Batteries and hydraulic valves sit under an opening in a robot's sloping steel nose, and we need the lid for it.

Measure from the middle of the opening, in the plane of the nose. The opening is 740 wide and 368 up the slope, with corners of 15. Round it runs a self-adhesive foam strip, 26 wide and 3 thick, which seals when pressed to 2. M6 threads lie 197 above and below the middle, at 77, 230 and 383 to each side; two more lie level with the middle, at 383 to each side.

Water runs down over the lid whenever the robot cools itself, and fire heats it from outside. Mechanics take it off at every battery check. We build 20 robots a year, with one lid each.

A flat plate does this job. It is 792 × 420 mm, so it shades the foam's full 26 mm on every side from the heat. The screws stand in the middle of that strip, 13 mm from the lid's edge.

I take 1.9 mm DC01, laser cut and then painted, since bare it would rust under that water. It stands radiant heat, and it is stiff enough to stay flat between screws that are at most 197 mm apart. Folded edges would stiffen it further, but they would have to reach down past the foam and would catch the water that runs down the nose.

The fourteen holes are 6.6 mm, which lets the M6 screws find their threads after the nose has moved a little in welding. The corners are rounded to 15 mm, like those of the opening, so that hands and hoses don't catch on them.

The model, in CadQuery:

```python
"""Nose lid.

x runs up the nose from its front edge and y across it; the opening's middle lies at x = 270, y = 0, and the lid's underside at z = 0.
"""

import cadquery as cq

CLEAR = {3: 3.4, 4: 4.5, 5: 5.5, 6: 6.6, 8: 9, 10: 11, 12: 13.5, 16: 17.5}  # clearance holes for M3 to M16 screws
SKIN = 1.9
LID_V, LID_HALF, LID_LAP = (60, 480), 396, 26  # the lid over batteries and valves; v: up the nose from its front edge


def grid(xs, ys):
    return [(x, y) for x in xs for y in ys]


def both(size):
    return (-size, size)


def lid_screws(ends, half):
    """Six along each long edge of a lid, and one in the middle of each short one."""
    x0, x1, y = ends[0] + LID_LAP / 2, ends[1] - LID_LAP / 2, half - LID_LAP / 2
    return grid((x0, x1), [y * k / 5 for k in range(-5, 6, 2)]) + grid([(x0 + x1) / 2], both(y))


LID_SCREWS = lid_screws(LID_V, LID_HALF)

lid = (
    cq.Workplane("XY")
    .moveTo((LID_V[0] + LID_V[1]) / 2, 0)
    .rect(LID_V[1] - LID_V[0], 2 * LID_HALF)
    .extrude(SKIN)
    .edges("|Z")
    .fillet(15)
    .faces(">Z")
    .workplane(origin=(0, 0, SKIN))
    .pushPoints(LID_SCREWS)
    .hole(CLEAR[6])
)

result = lid
```
